The open mouth of a robot's upper arm shows the screws of the gear inside and lets dust in, so a ring must close it; 200 a year. Depths are from the gear's output face. The arm's bore is 74.5 mm and its rim lies at 3 mm, with a 0.5 mm chamfer outside. The gear's bearing in the middle is 58 mm across and stands still. The heads of the gear's screws reach up to 10 mm depth. The next link turns in front, with its face at 2 mm depth. The ring carries no load but must not shake loose or touch the turning link, and it has to come out when the gear is changed.

There are 8 mm between the turning link and the screw heads. The ring takes 6.6 of them, from 3.2 to 9.8 mm depth, so it stays 1.2 mm behind the link and just clear of the heads. That thickness gives room for radial M3 threads, and the ring can be held through the arm's wall with nothing on its face.

The twelve threads lie at 7.3 mm depth rather than at mid-thickness. A countersunk head in the arm's wall is 6.7 mm across, and further forward it would cut into the rim's chamfer.

The outside is 74.38 mm, an easy slide in the bore. The 59 mm inside leaves 0.5 mm round the bearing. The ring is turned from 6061-T6 tube, then drilled and tapped in a jig.

The model, in OpenSCAD:

```openscad
// Dust ring.
// Closes the upper arm's mouth round the gear's bearing.

$fn = 96;

EASY = 0.12;

gear = 74;  // diameter of the strain wave gear's flange
race = 58;  // outside of the crossed-roller bearing

// in the upper arm's mouth: depths of its faces; its screws' count and depth
DUST_RING = [3.2, 9.8];
DUST_SCREWS = [12, 7.3];

inside = race + 1;
outside = gear + 0.5 - EASY;
chamfer = 0.3;
screw_hole = 3;
eps = 1;

module half_section() {
    r1 = inside / 2;
    r2 = outside / 2;
    top = -DUST_RING[0];
    bottom = -DUST_RING[1];
    polygon([
        [r1 + chamfer, bottom],
        [r2 - chamfer, bottom],
        [r2, bottom + chamfer],
        [r2, top - chamfer],
        [r2 - chamfer, top],
        [r1 + chamfer, top],
        [r1, top - chamfer],
        [r1, bottom + chamfer]
    ]);
}

module dust_screws() {
    count = DUST_SCREWS[0];
    depth = DUST_SCREWS[1];
    for (k = [0 : count - 1])
        rotate([0, 0, (180 + 360 * k) / count])
            translate([inside / 2 - 0.5, 0, -depth])
                rotate([0, 90, 0])
                    cylinder(d = screw_hole, h = (outside - inside) / 2 + 0.5 + eps);
}

module dust_ring() {
    difference() {
        rotate_extrude($fn = 192) half_section();
        dust_screws();
    }
}

dust_ring();
```
